- The fixed core of a drone's outrunner motor: it carries the wound stator and both shaft bearings, and bolts to the arm. 2,000 a year.
- Datum: top of the arm, heights upward, in mm.
- Arm: 19 mm bore, which centres the motor. Four M4 screws come from below on a 30 mm circle and reach 5.2 above the arm.
- Bearings: 13 outside, 5 wide, undersides at 1.5 and 24. Rotor thrust of 45 N pulls the lower one upward.
- Stator: 17 bore, underside at 14, bonded on. Its windings hang down to 10, outside a radius of 11.8.
- Rotor: 49 outside, 0.3 clear of the stator, lower end at 9, turning at up to 11,250 rpm.
- Three 3 mm leads drop from the windings to the arm, toward the aircraft's body.
- Peak torque 1.6 N m.

Stator and bearings must share one axis to keep the rotor's 0.3 mm gap even, so this is a turned part. Aluminium 6061-T6 takes threads and leads heat from the stator into the airstream.

A pilot of 18.8 mm enters the arm's bore by 1.5 mm. The flange is 46 mm wide and 7 mm thick, which leaves 2 mm below the rotor and covers the screws' 5.2 mm. At peak torque each screw takes only 1.6 / (4 x 0.015) = 27 N.

Above it a 21 mm shoulder sets the stator's height and stays inside the windings. The tube is 16.96 mm outside, with 0.04 mm left for glue, and about 2 mm thick round the upper bearing. Its bore narrows to 11 mm between them, so each bearing has a shoulder, and the lower one takes the thrust.

Four notches are milled into the flange between the screws. One lets the leads down to the arm; the others save weight.

The part in build123d (millimetres):

```python
"""Motor base."""

import math
from build123d import *

CORNERS = {"front left": (1, -1), "front right": (-1, -1), "rear right": (-1, 1), "rear left": (1, 1)}
PILOT_D = 18.8
PILOT_H = 1.5
MOTOR_PCD = 30  # four M4, the usual pattern of 42 mm motors
BASE_D, BASE_T, BASE_NOTCH_R, BASE_NOTCH_AT = 46, 7, 11, 24
SHOULDER_D, TUBE_D, TUBE_TOP, TUBE_BORE = 21, 17, 29, 11
BEARING_D = 13
BEARING_W = 5
BEARING_PRESS = 0.01
Z_BEARINGS = [1.5, TUBE_TOP - BEARING_W]
Z_STATOR = 14
GLUE_GAP = 0.04
UP = (Align.CENTER, Align.CENTER, Align.MIN)


def four(*points):
    return [(sx * x, sy * y) for x, y in points for sx, sy in CORNERS.values()]


def turned(*points):
    """Half a section about z, through radius, height."""
    return Face(Wire.make_polygon([(r, 0, z) for r, z in points]))


MOTOR_HOLES = four((MOTOR_PCD / 2 / math.sqrt(2), MOTOR_PCD / 2 / math.sqrt(2)))

seat, tube, low, high = (BEARING_D - BEARING_PRESS) / 2, (TUBE_D - GLUE_GAP) / 2, Z_BEARINGS[0] + BEARING_W, Z_BEARINGS[1]
with BuildPart() as base:
    revolve(turned((seat + 0.3, -PILOT_H), (PILOT_D / 2 - 0.5, -PILOT_H), (PILOT_D / 2, 0.5 - PILOT_H), (PILOT_D / 2, 0),
                   (BASE_D / 2 - 0.3, 0), (BASE_D / 2, 0.3), (BASE_D / 2, BASE_T - 0.5), (BASE_D / 2 - 0.5, BASE_T), (SHOULDER_D / 2, BASE_T),
                   (SHOULDER_D / 2, Z_STATOR), (tube, Z_STATOR), (tube, TUBE_TOP - 0.5), (tube - 0.5, TUBE_TOP), (seat + 0.3, TUBE_TOP), (seat, TUBE_TOP - 0.3), (seat, high),
                   (TUBE_BORE / 2, high), (TUBE_BORE / 2, low), (seat, low), (seat, 0.3 - PILOT_H)), Axis.Z)
    with PolarLocations(BASE_NOTCH_AT, 4):
        Cylinder(BASE_NOTCH_R, BASE_T, align=UP, mode=Mode.SUBTRACT)
    with Locations(*MOTOR_HOLES):
        Hole(4 / 2, 2 * BASE_T)

result = base.part
```
